The stem carries the turn of the lever through the wall of a half-inch ball valve and keeps the pressure in. Heights are from the ball's centre.

- Housing: a 10 mm bore up to 26.2. Below it a lead-in opens to 11 mm at 14.5, where a 13.4 mm recess begins, open to the ball chamber.
- Ball: top at 12.5, with a slot 4 mm wide across the pipe when open. The slot's floor is at 8.5 in the middle and 9.2 at 6.4 mm out.
- Lever: 2.5 mm thick, and must turn clear of the housing. Its 7.2 mm hole has two flats 5.05 mm apart, along the pipe when open.
- Nut: M7 × 1, 3.5 mm high, tightened to 4 N m.

Torque is up to 7 N m. At 40 bar, 314 N pushes the stem outwards, and it must stay in with lever and nut removed. Fuel gas or water, -20 to +60 °C. Quantity: 200,000 a year.

Staying in without the nut means that the stem must be held from inside. A 12.8 mm collar bears under the step at 14.5. Its ring of contact outside the 11 mm lead-in is 34 mm², so 314 N gives 9 MPa.

It is turned from free-cutting brass C360, with flats and tang milled, and nickel plated. The shaft is 9.95 mm. Two grooves, 7.6 mm across and 2 mm wide, take O-rings of 1.5 mm cord, squeezed by 20 per cent in the 10 mm bore; the second backs up the first.

The tang is 3.95 mm thick, as long as the collar is wide, and ends at 9.7, clear of the slot's curved floor. The shoulder for the lever is at 26.5, so the lever turns 0.3 mm above the housing. Above it the M7 end has flats 5 mm apart. They lie along the bore, and show the ball's position with the lever off.

CAD program (FreeCAD, mm):

```python
"""Stem."""

import FreeCAD as App
import Part
from FreeCAD import Vector

RECESS_Z = 14.5
STEM_TOP = 36.5
STEM_THREAD = 7
STEM_FLATS = 5
STEM_CHAMFER = 0.7
CENTRE_D = 2
STEM_D, STEM_COLLAR_D, STEM_COLLAR_Z, STEM_EDGE = 9.95, 12.8, 12.8, 0.3
TANG_W, TANG_Z = 3.95, 9.7
GROOVE_D, GROOVE_W, GROOVE_Z = 7.6, 2, (18.5, 22.5)  # they squeeze the O-rings by a fifth
LEVER_Z = 26.5

r, collar = STEM_D / 2, STEM_COLLAR_D / 2
profile = [
    (0, TANG_Z), (collar - STEM_EDGE, TANG_Z), (collar, TANG_Z + STEM_EDGE), (collar, RECESS_Z), (r, RECESS_Z),
    (r, LEVER_Z - STEM_EDGE), (r - STEM_EDGE, LEVER_Z), (STEM_THREAD / 2, LEVER_Z),
    (STEM_THREAD / 2, STEM_TOP - STEM_CHAMFER), (STEM_THREAD / 2 - STEM_CHAMFER, STEM_TOP),
    (CENTRE_D / 2, STEM_TOP), (0, STEM_TOP - CENTRE_D / 2),
]
points = [Vector(x, 0, z) for x, z in profile]
stem = Part.Face(Part.makePolygon(points + points[:1])).revolve(Vector(0, 0, 0), Vector(0, 0, 1), 360)
for z in GROOVE_Z:
    base = Vector(0, 0, z - GROOVE_W / 2)
    groove = Part.makeCylinder(collar, GROOVE_W, base).cut(Part.makeCylinder(GROOVE_D / 2, GROOVE_W, base))
    stem = stem.cut(groove)

# Flats for the lever, along the bore
flats = [
    Part.makeBox(STEM_D, STEM_D, STEM_TOP, Vector(-r, y, LEVER_Z))
    for y in (-STEM_FLATS / 2 - STEM_D, STEM_FLATS / 2)
]
# Tang for the ball, across the bore and as long as the collar is wide
tang = [
    Part.makeBox(STEM_D, STEM_COLLAR_D, STEM_COLLAR_Z, Vector(x, -collar, 0))
    for x in (-TANG_W / 2 - STEM_D, TANG_W / 2)
]

result = stem.cut(flats + tang).removeSplitter()
Part.show(result)
```
